The inner-side half of a knee brace's thigh cuff, 50 a year and each for one patient, is worn over a soft 170 mm liner in sweat. From the cuff's axis at the lower rim (x toward the other leg, y rearward, z up), the other half meets it near x 0 up to z 150, with oval windows 105 mm high in front and 106 mm behind about z 75, 12 mm wide snap pockets at z 9 in front and 139 behind, an 11 mm snap tongue in front at z 141, and rear hollows of 2.4 mm radius at z 14–20 and 130–145. An arm wall, 5 mm thick and 90 mm in outer radius, joins the lower rim by 2 mm dowels at ±24° and 2.2 mm screws at ±49° on radius 87.5, bringing 67 N and 13.9 N m; 20 mm straps pass at z 16 and 134, and the calf cuff's rear edge swings up to z 2.

Every leg differs, so I print the half cuff in PLA, standing on a rim, with no mould. The wall is 5 mm, like the arm's, which leaves about 1.4 mm of plastic on each side of a dowel hole.

The windows carry on the other half's ovals and flare toward the skin above and below. Eight slanting vents, 34.5 × 10 mm, air the side. Four slots of 12 × 23 mm pass the straps, and the edges of vents and slots are broken by 1.6 mm on both faces.

Two tongues enter the other half's pockets, and a pocket takes its tongue. Each barb is 2 mm high and, after 0.2 mm of play, bites 1.8 mm. It is ramped both ways, so the shell itself can flex and let go. Rear beads of 4.8 mm settle in the hollows.

Behind the knee the lower rim rises in an arch to 13 mm at the seam. That leaves 11 mm above the calf cuff's edge for flesh.

The part in build123d (millimetres):

```python
"""Inner thigh shell."""

import functools
from math import cos, hypot, radians, sin, sqrt
from typing import NamedTuple
from build123d import *

BASE = (Align.CENTER, Align.CENTER, Align.MIN)
INNER, OUTER = 1, -1  # the sides of the leg, as signs of x
FRONT, REAR = -1, 1  # the seams, as signs of y
PLAY, LEAD_IN = 0.3, 0.5  # between printed faces that slide together


class Cuff(NamedTuple):
    radius: float
    wall: float
    height: float
    front_window: tuple  # half width and half height of the oval
    rear_window: tuple
    slot_angle: float  # of the strap slots, from the hinge axis
    slot_inset: float  # from a rim to the middle of a slot
    barb: float  # height of the seam keys' barbs: the stiffer cuff has the lower ones

    @property
    def bore(self):
        return self.radius - self.wall

    @property
    def seam_y(self):
        return self.radius - self.wall / 2


class Arm(NamedTuple):
    way: int  # 1 runs up from the knee, -1 down
    length: float  # from the knee axis to the cuff
    radius: float  # outside of the yoke at the cuff
    lean: float  # of the yoke toward the leg, at the neck
    arch: tuple  # the yoke's edge from the neck to the tip, as (half width, distance from the cuff)
    head_d: float
    head_x: float  # the head's face toward the knee
    neck_w: float
    neck_t: float
    blend_r: float
    lug_angle: float  # of the screws, from the hinge axis
    lug_h: float
    dowel_angles: tuple
    clip: float  # from the knee axis to the cable clip

    @property
    def neck(self):
        """From the knee axis to where the head's blends end."""
        return sqrt((self.head_d / 2 + self.blend_r) ** 2 - (self.neck_w / 2 + self.blend_r) ** 2)

    @property
    def clip_x(self):
        """The yoke's outer face at the cable clip."""
        return self.radius - self.lean * (self.length - self.clip) / self.arch[0][1]


THIGH = Cuff(radius=90, wall=5, height=150, front_window=(61.5, 52.5), rear_window=(64, 53), slot_angle=39, slot_inset=16, barb=2)
CALF = Cuff(radius=68.5, wall=6, height=120, front_window=(47.5, 40), rear_window=(50, 40.5), slot_angle=40, slot_inset=15, barb=1.2)
WINDOW_FLARE, WINDOW_LAND = 4.5, 1
SKIN_BEVEL = 0.5
RELIEF_W, RELIEF_H = 90, 13  # the thigh's lower rim is arched behind the knee, clear of the calf's at the deepest bend
RIM_BEVELS, RIM_BEVEL_SPAN = (0.8, 2), 34  # inside and outside on those two rims; the calf's between its yokes' tips
VENT_BEVEL, VENT_CORNER_R = 1.6, 1.8
SLOT_W, SLOT_H = 12, 23  # for 20 mm webbing
VENT_L, VENT_W, VENT_SLOPE, VENT_MIDDLE, VENT_PITCH = 34.5, 10, 54, (-7, 83.5), 33
BEAD_D, BEAD_ROOM, BEAD_NECK, BEAD_SEAT, BEADS = 4.8, 3.5, 4, 2, ((14, 20), (130, 145))
KEY_L, KEY_W, KEY_PLAY, KEY_ROOM = 12, 11, 0.2, 0.6
KEY_DEPTHS = {FRONT: (-1.2, 1.2), REAR: (0.3, 2)}  # of a key's back and face, from the side of the wall in which it lies
BARB_AT, BARB_LAND, KEY_TIP = 4, 1, 1.2
ARM_T = 5
CUP_X, CUP_T, HINGE_GAP = 62.5, 13.8, 5.2
UPPER = Arm(way=1, length=94, radius=THIGH.radius, lean=2, head_d=47, head_x=CUP_X + CUP_T + HINGE_GAP, neck_w=17, neck_t=6, blend_r=8,
            lug_angle=49, lug_h=8, dowel_angles=(-24, 24), clip=64,
            arch=((8.5, 60), (11.5, 49), (17.5, 39), (27.5, 29), (40, 20), (60, 10.5), (75, 4.5), (87, 1.2)))
LOWER = Arm(way=-1, length=113, radius=CALF.radius - 1, lean=0, head_d=56, head_x=CUP_X, neck_w=20, neck_t=5, blend_r=12,
            lug_angle=57, lug_h=6.2, dowel_angles=(-24, 0, 24), clip=84,
            arch=((10, 72), (13, 55), (17, 45), (22.5, 35), (30, 25), (39, 16), (48, 9.5), (56, 5.5), (66, 2)))
DOWEL_D, DOWEL_L, GLUE_GAP = 2, 16, 0.1  # ISO 2338
TAPPING_PILOT = 1.8
LUG_PILOT_L = 11


def polar(radius, angle):
    return radius * cos(radians(angle)), radius * sin(radians(angle))


def radial(angle, z=0, radius=0):
    """An upright plane that faces away from the leg, at an angle from +x."""
    return Plane(origin=(*polar(radius, angle), z), x_dir=(*polar(1, angle + 90), 0), z_dir=(*polar(1, angle), 0))


def level(z, way):
    """A horizontal plane that faces up (1) or down (-1)."""
    return Plane(origin=(0, 0, z), x_dir=(1, 0, 0), z_dir=(0, 0, way))


def mouths(part, cuff, *radii):
    """The edges round the openings in those faces of a cuff's wall that have these radii."""
    walls = [face for face in part.faces().filter_by(GeomType.CYLINDER) if face.area > cuff.radius * cuff.height]
    edges = [edge for face in walls for wire in face.inner_wires() for edge in wire.edges()]
    return [edge for edge in edges if round(hypot((edge @ 0.5).X, (edge @ 0.5).Y), 1) in radii]


def dowel_places(arm, side):
    return [(side * x, y) for x, y in (polar(arm.radius - ARM_T / 2, angle) for angle in arm.dowel_angles)]


def lug_places(arm, side):
    """A screw toward each seam; the inner lower arm has the rear one only."""
    angles = (arm.lug_angle,) if arm is LOWER and side == INNER else (-arm.lug_angle, arm.lug_angle)
    return [(side * x, y) for x, y in (polar(arm.radius - ARM_T / 2, angle) for angle in angles)]


def rim(cuff):
    """The rim of a shell that meets its arm, facing out of the shell."""
    return level(0, -1) if cuff is THIGH else level(cuff.height, 1)


def seam_keys(cuff):
    """Each key's seam, the side that bears it, and its plane: x the way it goes in, y into the wall.
    Front keys lie on the leg's side of the wall and rear keys in its outer face; their bearers alternate, so that neither half can shift.
    The arched band behind the knee has its bead only."""
    low = (cuff.height / 2 - cuff.front_window[1] - WINDOW_FLARE) / 2
    keys = [(FRONT, INNER, 0, low), (FRONT, OUTER, 0, cuff.height - low)]
    if cuff is THIGH:
        keys += [(REAR, INNER, -BEAD_SEAT, BEADS[-1][1] - KEY_W / 2 - LEAD_IN)]
    else:
        keys += [(REAR, OUTER, 0, low), (REAR, INNER, 0, cuff.height - low - RIM_BEVELS[1] / 2)]
    for seam, bearer, x, z in keys:
        yield seam, bearer, Plane(origin=(x, cuff.radius if seam == REAR else -cuff.bore, z), x_dir=(-bearer, 0, 0), z_dir=(0, 0, bearer))


def window(cuff, way, half_w, half_h):
    """An oval opening in front (-1) or behind (1): square to the outer face for a short land, then flared toward the skin above and below."""
    outside, land, inside = cuff.radius + WINDOW_LAND / 2, cuff.radius - WINDOW_LAND, cuff.bore - WINDOW_LAND / 4

    def oval(radius, rise, flat_at=None):
        """Wrapped on a cylinder, or flat at a distance from the leg's axis."""
        width = half_w * max(radius, land) / cuff.radius
        points = [(width * x, way * (flat_at or sqrt(radius ** 2 - (width * x) ** 2)), cuff.height / 2 + (half_h + rise) * z)
                  for x, z in (polar(1, angle) for angle in range(90, 450, 10))]
        return Wire(Edge.make_spline(points, periodic=True, parameters=list(range(len(points) + 1))))

    return Solid.make_loft([oval(outside, 0, outside + 1), oval(outside, 0), oval(land, 0), oval(inside, WINDOW_FLARE), oval(inside, WINDOW_FLARE, cuff.wall)], ruled=True)


def slanting_vents():
    """Three rows of three, less the middle one."""
    with BuildPart(mode=Mode.PRIVATE) as cutter:
        with BuildSketch(Plane.YZ):
            with Locations(VENT_MIDDLE):
                with Locations(*[(i * VENT_PITCH, j * VENT_PITCH) for i in (-1, 0, 1) for j in (-1, 0, 1) if i or j]):
                    RectangleRounded(VENT_L, VENT_W, VENT_CORNER_R, rotation=VENT_SLOPE)
        extrude(amount=THIGH.radius + 1)
    return cutter.part


def key_outline(cuff, seam):
    """A seam key from above: a tongue whose barb is ramped both ways, gently to go in and at 45 degrees to come out. The half shells are its spring."""
    back, face = KEY_DEPTHS[seam]
    heel = -round(sqrt(cuff.bore ** 2 - (cuff.bore + back) ** 2)) - 1 if seam == FRONT else -BEAD_SEAT - BEAD_ROOM - 1 if cuff is THIGH else -1
    crest, tip = BARB_AT + cuff.barb, back + LEAD_IN
    with BuildSketch(mode=Mode.PRIVATE) as key:
        Polygon((heel, back), (crest, back), (KEY_L, tip), (KEY_L, tip + KEY_TIP), (crest + BARB_LAND, face + cuff.barb), (crest, face + cuff.barb),
                (BARB_AT, face), (heel, face), align=None)
    return key.sketch


def catch_outline(cuff, seam):
    """The pocket that takes a key, with a lead-in at its mouth and a groove for the barb."""
    floor, edge, end = KEY_DEPTHS[seam][1] + KEY_PLAY, BARB_AT - KEY_PLAY / 2, KEY_L + KEY_ROOM
    with BuildSketch(mode=Mode.PRIVATE) as pocket:
        Polygon((0, -cuff.wall), (end, -cuff.wall), (end, floor), (edge + cuff.barb + BARB_LAND + KEY_ROOM, floor + cuff.barb), (edge + cuff.barb, floor + cuff.barb),
                (edge, floor), (2 * LEAD_IN, floor), (0, floor + LEAD_IN), align=None)
    return pocket.sketch


def bead_outline(side):
    """The thigh's rear seam from above: the inner shell's round bead on a short neck, or the hollow seat for it on the outer shell."""
    with BuildSketch(mode=Mode.PRIVATE) as bead:
        with Locations((side * (BEAD_ROOM + 1), THIGH.seam_y)):
            Rectangle(BEAD_ROOM + 1 - BEAD_SEAT * (side == OUTER), BEAD_NECK, align=(Align.MAX if side == INNER else Align.MIN, Align.CENTER))
        with Locations((0, THIGH.seam_y)):
            Circle(BEAD_D / 2, mode=Mode.ADD if side == INNER else Mode.SUBTRACT)
    return bead.sketch


def half_shell(cuff, arm, side, vents=None):
    """Half a cuff, cut through its two windows, with its slots, vents, seams and the holes for its arm."""
    middle = 0 if side == INNER else 180
    with BuildPart() as shell:
        Cylinder(cuff.radius, cuff.height, rotation=(0, 0, middle + 180), align=BASE)
        Cylinder(cuff.bore, cuff.height, rotation=(0, 0, middle + 180), align=BASE, mode=Mode.SUBTRACT)
        free_rim = shell.faces().sort_by(Axis.Z)[-1 if cuff is THIGH else 0]
        chamfer(free_rim.inner_wires()[0].edges(), SKIN_BEVEL)

        # Behind the knee the thigh's rim is arched, and both rims are bevelled
        if cuff is THIGH:
            with BuildSketch(Plane.XZ):
                with BuildLine():
                    arch = SagittaArc((-RELIEF_W / 2, 0), (RELIEF_W / 2, 0), RELIEF_H)
                    Line(arch @ 0, arch @ 1)
                make_face()
            extrude(amount=-cuff.radius - 1, mode=Mode.SUBTRACT)
            for radius, bevel in zip((cuff.bore, cuff.radius), RIM_BEVELS):
                chamfer([edge for edge in shell.edges().filter_by(GeomType.BSPLINE) if abs(hypot((edge @ 0.5).X, (edge @ 0.5).Y) - radius) < PLAY], bevel)
        else:
            with BuildSketch(Plane.XZ.rotated((0, 0, 90 - RIM_BEVEL_SPAN / 2))):
                for radius, bevel in zip((cuff.bore, cuff.radius), RIM_BEVELS):
                    with Locations((radius, cuff.height)):
                        RegularPolygon(bevel, 4)
            revolve(axis=Axis.Z, revolution_arc=RIM_BEVEL_SPAN, mode=Mode.SUBTRACT)

        add([window(cuff, FRONT, *cuff.front_window), window(cuff, REAR, *cuff.rear_window)], mode=Mode.SUBTRACT)
        split(bisect_by=Plane.YZ, keep=Keep.TOP if side == INNER else Keep.BOTTOM)

        # Four strap slots and the vents, with broken edges
        levels = (cuff.slot_inset, cuff.height - cuff.slot_inset)
        with BuildSketch(*[radial(middle + turn, z) for turn in (-cuff.slot_angle, cuff.slot_angle) for z in levels]):
            SlotOverall(SLOT_H, SLOT_W, rotation=90)
        extrude(amount=cuff.radius + 1, mode=Mode.SUBTRACT)
        if vents:
            add(vents, mode=Mode.SUBTRACT)
        chamfer(mouths(shell.part, cuff, cuff.radius, cuff.bore if vents else cuff.radius), VENT_BEVEL)

        # The thigh's rear seam: a bead in each band, the upper one under a notch
        if cuff is THIGH:
            with Locations((0, cuff.seam_y)):
                Box(2 * BEAD_ROOM, 2 * cuff.wall, cuff.height, align=BASE, mode=Mode.SUBTRACT)
            for foot, top in BEADS:
                with BuildSketch(Plane.XY.offset(foot)):
                    add(bead_outline(side))
                extrude(amount=top - foot)

        # Keys and their catches
        for seam, bearer, plane in seam_keys(cuff):
            with BuildSketch(plane):
                add(key_outline(cuff, seam) if side == bearer else catch_outline(cuff, seam))
            if side == bearer:
                extrude(amount=KEY_W / 2, both=True)
            else:
                extrude(amount=KEY_W / 2 + LEAD_IN, both=True, mode=Mode.SUBTRACT)

        # Holes for the arm's dowels and screws
        with Locations(rim(cuff)):
            with Locations(*dowel_places(arm, side)):
                Hole((DOWEL_D + GLUE_GAP) / 2, DOWEL_L / 2)
            with Locations(*lug_places(arm, side)):
                Hole(TAPPING_PILOT / 2, LUG_PILOT_L)
    return shell.part


@functools.cache
def make_inner_thigh_shell():
    return half_shell(THIGH, UPPER, INNER, slanting_vents())


result = make_inner_thigh_shell()
```
